The fixed mast of a forklift is a ladder: two uprights and cross members between them. Design the cross member. Four go into each truck, 160 a year, and I want one shape for all four heights.

Datum: the member's centre, x across. The uprights' rear edges are 20 mm wide, with outer faces at x ±542, and the member lies flat against them. Where the load acts, cross members stand up to 700 mm apart in height. Over any 1,235 mm of height, a load held out sideways can push the ladder out of square with 23 kN. Collars elsewhere stop the uprights from spreading.

At one height a control cabinet of about 70 kg hangs on M10 bolts at x ±440, z 0. At another, cables with 6 mm jackets pass at x ±500, z −20. Keep the depth from front to back below 20 mm.

The sideways push bends the member in its own plane, so height counts by its square and thickness only in proportion. Each upright takes half of 23 kN, and the member answers for half a panel above it and half a panel below, 700 mm together: 11.5 × 0.7 = 8.1 kN·m at its end.

A plate 200 mm high and 15 mm thick has a section modulus of 15 × 200² / 6 = 100,000 mm³, which gives 81 MPa. That suits S355 and leaves room for welds and fatigue. It is laser-cut and welded to the uprights.

The plate is 1,084 mm long, flush with the uprights' outer faces, so it covers their full 20 mm edges.

All four carry the same holes: two for the cabinet's M10 threads on the centre line, where bending stress is nil, and two of 25 mm for cables. The cable holes lie close to the centre line and cost under 2% of the stiffness. The fitter then cannot pick a wrong one.

CAD program (CadQuery, mm):

```python
"""Tie, drawn flat about its centre: y is the height that the brief calls z, and the thickness runs along z from the face that lies on the uprights."""

import cadquery as cq

SIDES = (-1, 1)
SIDE_X = 545
BATTERY_LEAD_WAY = (500, 200)
TIE_T = 15
MAST_SHIM = 3
MAST_X = SIDE_X - MAST_SHIM
TIE_H = 200
TIE_Z = (220, 3170, 3850, 4990)
CABINET_BOLT_X = 440


def grid(xs, ys):
    return [(x, y) for x in xs for y in ys]


def both(*values):
    return [side * v for v in values for side in SIDES]


BATTERY_LEAD_HOLES = grid(both(BATTERY_LEAD_WAY[0]), BATTERY_LEAD_WAY[1:])

result = (
    cq.Workplane("XY")
    .rect(2 * MAST_X, TIE_H)
    .pushPoints(grid(both(CABINET_BOLT_X), [0]))
    .circle(10 / 2)
    .pushPoints([(x, z - TIE_Z[0]) for x, z in BATTERY_LEAD_HOLES])
    .circle(25 / 2)
    .extrude(TIE_T)
)
```
